Torque from a ball screw tries to turn the piston of an electric cylinder, and two of these, on opposite sides, prevent it. Distances are from the cylinder's axis. The piston, 47 mm in radius, has a pocket 12 mm wide and 44 mm long with round ends; its floor is at 41 mm, with two M4 threads 20 mm apart on the centre line. The barrel of hard-anodised aluminium has its bore at 47.5 mm and a keyway 12.1 mm wide, whose floor is at 50.5 mm. Torque reaches 72 N m, and one side may have to take it all. Sliding is greased, at 66 mm/s over 250 mm; 600 pieces a year.

Sliding on hard anodising under load wants a bearing metal, so this is phosphor bronze, milled from flat bar and faced to thickness.

The width of 11.94 mm drops into the pocket and leaves 0.16 mm in the keyway. The thickness of 9.2 mm puts the top at 50.2 mm, 0.3 mm clear of the keyway's floor.

With a 0.3 mm chamfer, the flank touches over 2.8 mm of height and 32 mm of straight length, 89 mm². If one key takes all the torque, the force is 72 / 0.0485 = 1,480 N and the pressure 17 MPa; shared, it is half that.

Two M4 cap screws hold it. Their counterbores are 5.6 mm deep, so the heads lie 1.6 mm below the top face, with 3.6 mm of bronze under them.

The part in CadQuery (millimetres):

```python
"""Guide key. Its underside lies on z = 0, which is the pocket's floor, 41 mm from the cylinder's axis; z points outward and x along the cylinder."""

import cadquery as cq

CLEAR = {4: 4.5, 5: 5.5, 6: 6.6, 8: 9}
COUNTERBORE = {4: 8, 6: 11, 8: 14}
KEY_W, KEY_L, KEY_SEAT, KEY_TOP, KEY_PITCH, KEY_PLAY, KEY_SINK = 12, 44, 41, 50.2, 20, 0.06, 5.6
KEY_T = KEY_TOP - KEY_SEAT

key = (
    cq.Workplane("XY")
    .slot2D(KEY_L - KEY_PLAY, KEY_W - KEY_PLAY)
    .extrude(KEY_T)
    .faces(">Z")
    .edges()
    .chamfer(0.3)
    .faces(">Z")
    .workplane(origin=(0, 0, KEY_T))
    .pushPoints([(-KEY_PITCH / 2, 0), (KEY_PITCH / 2, 0)])
    .cboreHole(CLEAR[4], COUNTERBORE[4], KEY_SINK)
)

result = key
```
